A plastic guard round the rear of a cleaning robot comes off often. Its two front corners hang from posts under the base plate, and those posts are your part.

Measure down from the base plate's underside. The plate is 4 mm thick, with a 5.5 mm hole for each post. The guard's top face lies at 67 mm, and its wall there is 3 mm thick. The wall has a slot 8.6 mm wide, open to the front, so that the guard slides on from behind. It must slide freely, yet not drop or lift off.

If the robot backs into something, the wheels can push with about 260 N. Four fixing points share this, so allow 65 N sideways at the slot. Splashes of water and detergent are normal. Two posts a robot, 2,000 a year.

The post is a round spacer with a nose, so it is turned from bar. Aluminium 6061-T6 stands splashes without a coating and threads well.

The body is 12 mm across and 67 mm long, which sets the guard's height. Its shoulder rests on the wall, 1.7 mm past the slot on each side. The nose is 8 mm across, for 0.6 mm of play in the slot, and 3.3 mm long. A washer screwed against its end holds the guard up, and the extra 0.3 mm keeps the 3 mm wall free to slide.

Both ends are tapped M5, 12 mm deep: one for the screw through the base plate, one for the washer.

The 65 N acts 68.5 mm below the plate and gives 4.5 N m. Over the tapped top end, with 164 mm³, that is 27 MPa, far below the alloy's yield. Both ends have a 0.5 mm chamfer.

CAD program (CadQuery, mm):

```python
"""Guard post. z points up from its shoulder, which lies at the guard's top face; the base plate's underside is at z = 67.

GUARD_Z and BASE_Z are heights above the floor.
"""

import cadquery as cq

GUARD_Z = (45, 108)
GUARD_WALL = 3
GUARD_NOSE_D = 8
BASE_Z = 175

EASE = 0.5  # lead-in at the ends of turned pieces
GUARD_POST_L = BASE_Z - GUARD_Z[1]
GUARD_NOSE_L = GUARD_WALL + 0.3
GUARD_POST_TAP = 12

result = (
    cq.Workplane("XY")
    .circle(12 / 2)
    .extrude(GUARD_POST_L)
    .faces("<Z")
    .workplane()
    .circle(GUARD_NOSE_D / 2)
    .extrude(GUARD_NOSE_L)
    .faces("<Z or >Z")
    .edges()
    .chamfer(EASE)
    .faces("<Z")
    .workplane()
    .hole(5, GUARD_POST_TAP)
    .faces(">Z")
    .workplane()
    .hole(5, GUARD_POST_TAP)
)
```
